- Lines a screw hole where a motor is bolted to a plastic bulkhead, so that the joint stays tight for years.
- Datum: the bulkhead's front face, z 0; the motor's aluminium face is at z 8.
- Bulkhead: PA12, 8 thick, with a hole 5.9 across.
- Access from the front only, down a way 7.6 across.
- Screw: M4, head 7 across, tightened to 2 N·m.
- The sleeve must stay in the bulkhead when the screw is out.
- Constantly wet with sea water.
- Four per thruster, 800 a year.

Tightening an M4 to 2 N·m gives about 2 / (0.2 × 0.004) = 2,500 N. Straight under a 7 mm head that is about 100 MPa, roughly twice what PA12 stands, and nylon also creeps. So metal has to carry the preload.

The sleeve measures exactly 8 mm under its head, the bulkhead's thickness, and the screw clamps it against the motor. It is 6 mm outside, knurled, and 0.1 mm larger than its hole, which holds it in place. The end is chamfered to start the press. The bore is 4.2 mm. A head 7.2 mm across and 1 mm thick stops it at the right depth and still passes the 7.6 mm way.

316 bar resists the sea, and a lathe finishes the piece in one chucking. The end face carries about 205 MPa, close to the yield of soft 316, so the torque must not be raised.

CAD program (FreeCAD, mm):

```python
"""Motor sleeve. Knurled, and pressed into the bulkhead from the nose: the screw clamps it on the motor's base, so the plastic bears no preload. z = 0 is under its head."""

import FreeCAD as App
import Part
from FreeCAD import Vector

BULKHEAD_X = -38
MOTOR_X = -30
SLEEVE_D = 6
SLEEVE_BORE = 4.2
SLEEVE_HEAD_D = 7.2
SLEEVE_HEAD_T = 1
LEAD_IN = 0.5


def turned(outline):
    """The half section (radius, z) of a piece that is round about z."""
    points = [Vector(x, 0, z) for x, z in outline]
    return Part.Face(Part.makePolygon(points + points[:1]))


r, bore, head, length = SLEEVE_D / 2, SLEEVE_BORE / 2, SLEEVE_HEAD_D / 2, MOTOR_X - BULKHEAD_X
section = turned([(bore, -SLEEVE_HEAD_T), (head, -SLEEVE_HEAD_T), (head, 0), (r, 0), (r, length - LEAD_IN), (r - LEAD_IN / 4, length), (bore, length)])
sleeve = section.revolve(Vector(0, 0, 0), Vector(0, 0, 1), 360)

result = sleeve
Part.show(result)
```
